Two bores in the iron valve base of a hydraulic jack need closing, and one plug should suit both.

Each bore is tapped M12 × 1.5, at least 15 mm deep, under a 16.5 mm spot face. A copper ring, 12.2 × 16 × 1.5 mm, seals on that face. Measured down from it, the first bore holds an 8 mm check ball whose top is at 14.4 mm when seated; the ball needs about 2 mm of lift and must not wander further. In the second, an adjusting screw ends at 14.0 mm and must stay untouched.

Oil at up to 83 MPa acts over the ring's bore. Service staff must be able to remove the plug with an ordinary key. 100,000 a year.

Oil lifts the plug with 83 MPa × 117 mm², or 9.7 kN. Tightened to 50 N·m, an M12 thread clamps with about 21 kN, so the copper stays pressed.

The head is 16 mm across, which covers the ring and fits the spot face. A 6 mm hexagon socket, 5 mm deep, keeps the head only 3 mm high. The socket reaches into the thread, where about 50 mm² of steel is left and the clamp gives some 420 MPa. Hence 23MnB4, hardened to 28 HRC.

The shank is 14 mm long and reaches 12.5 mm below the face through the ring. Its flat end stops the ball after 1.9 mm of lift and stays 1.5 mm clear of the adjusting screw.

Head and socket are cold formed and the thread is rolled. A short neck under the head gives the rolling a place to end. The plug is zinc plated.

The model, in FreeCAD:

```python
"""Valve plug. z = 0 is the underside of the head, 1.5 mm above the spot face."""

import math

import FreeCAD as App
import Part
from FreeCAD import Vector

PLUG_D = 12
PLUG_L = 14
PLUG_HEAD = 3
PLUG_RING = (12.2, 16, 1.5)

PLUG_PROFILE = [(0, -PLUG_L), (PLUG_D / 2 - 1, -PLUG_L), (PLUG_D / 2, 1 - PLUG_L), (PLUG_D / 2, -1.5), (5.51, -1.5), (5.51, 0),
                (PLUG_RING[1] / 2, 0), (PLUG_RING[1] / 2, PLUG_HEAD - 0.5), (PLUG_RING[1] / 2 - 0.5, PLUG_HEAD), (0, PLUG_HEAD)]
PLUG_KEY, PLUG_KEY_DEPTH = 6, 5

profile = Part.makePolygon([Vector(x, 0, z) for x, z in PLUG_PROFILE + PLUG_PROFILE[:1]])
piece = Part.Face(profile).revolve(Vector(0, 0, 0), Vector(0, 0, 1), 360)

# Hexagon socket with corners on the X axis
corner_radius = PLUG_KEY / 2 / math.cos(math.radians(30))
hexagon = [
    Vector(
        corner_radius * math.cos(math.radians(a)),
        corner_radius * math.sin(math.radians(a)),
        PLUG_HEAD - PLUG_KEY_DEPTH,
    )
    for a in range(0, 360, 60)
]
key = Part.Face(Part.makePolygon(hexagon + hexagon[:1])).extrude(Vector(0, 0, PLUG_KEY_DEPTH))

result = piece.cut(key)
Part.show(result)
```
